Between the neck of a seal cartridge, 34.9 mm across, and the 37 mm bore round it lies an open gap at the mouth of a press-tool spring. Chips and oil must be kept out of it, flush with the mouth. A lock wire begins 3.5 mm down. The neck has a catch groove 34.1 mm across, from 1.0 to 2.1 mm deep, and the last 1.5 mm of the bore widens by 20° a side. The part carries no load, is tapped in by hand after charging and is taken off at each reseal. Allow for 0 to 80 °C and 8,000 pieces a year.

A soft ring fills the gap and holds itself. I mould it in TPU, which gives way when tapped in and when levered out with a pick.

It is 2.8 mm high, so its hidden end stays 0.7 mm clear of the lock wire. Inside it matches the 34.9 mm neck. Outside it grows by a 20° slope from 37 to 37.4 mm, so it starts easily and then presses on the straight part of the bore by 0.2 mm a side. In the widened mouth a wedge up to 0.35 mm wide stays open.

A barb on the inside reaches 0.4 mm into the neck's groove. Its leading side slopes, to ride over the neck; its outer side is flat, to catch, with 0.15 mm of play so that it snaps in before the ring is quite flush. The gate is on the hidden end. The barb is shallow enough to strip off the core, so the mould needs no slides.

The model, in FreeCAD:

```python
"""Dust cover. A soft ring that is tapped in between neck and bore, until its barb catches in the neck.

Heights count from its hidden end, z = 0; the mouth is at z = COVER_H.
"""

from math import radians, tan
import FreeCAD as App
import Part
from FreeCAD import Vector

BREAK, LEAD_ANGLE = 0.2, 20  # height of the barb's flat tip; slope that leads the ring into the bore
BORE_R = 18.5
WIRE_R = 1
NECK_R = BORE_R - WIRE_R - 0.05  # keeps the lock ring from closing
CATCH_R, CATCH_DEPTH, CATCH_W = NECK_R - 0.4, 1, 1.1  # for the dust cover's barb
COVER_H, COVER_GRIP, BARB_PLAY = 2.8, 0.2, 0.15
LEAD = tan(radians(LEAD_ANGLE))

outer, barb = BORE_R + COVER_GRIP, COVER_H - CATCH_DEPTH - BARB_PLAY
points = [Vector(r, 0, z) for r, z in [
    (NECK_R, 0), (BORE_R, 0), (outer, COVER_GRIP / LEAD), (outer, COVER_H), (NECK_R, COVER_H), (NECK_R, barb),
    (CATCH_R, barb), (CATCH_R, barb - BREAK), (NECK_R, COVER_H - CATCH_DEPTH - CATCH_W),
]]
profile = Part.Face(Part.makePolygon(points + points[:1]))
cover = profile.revolve(Vector(0, 0, 0), Vector(0, 0, 1), 360)

result = cover
Part.show(result)
```
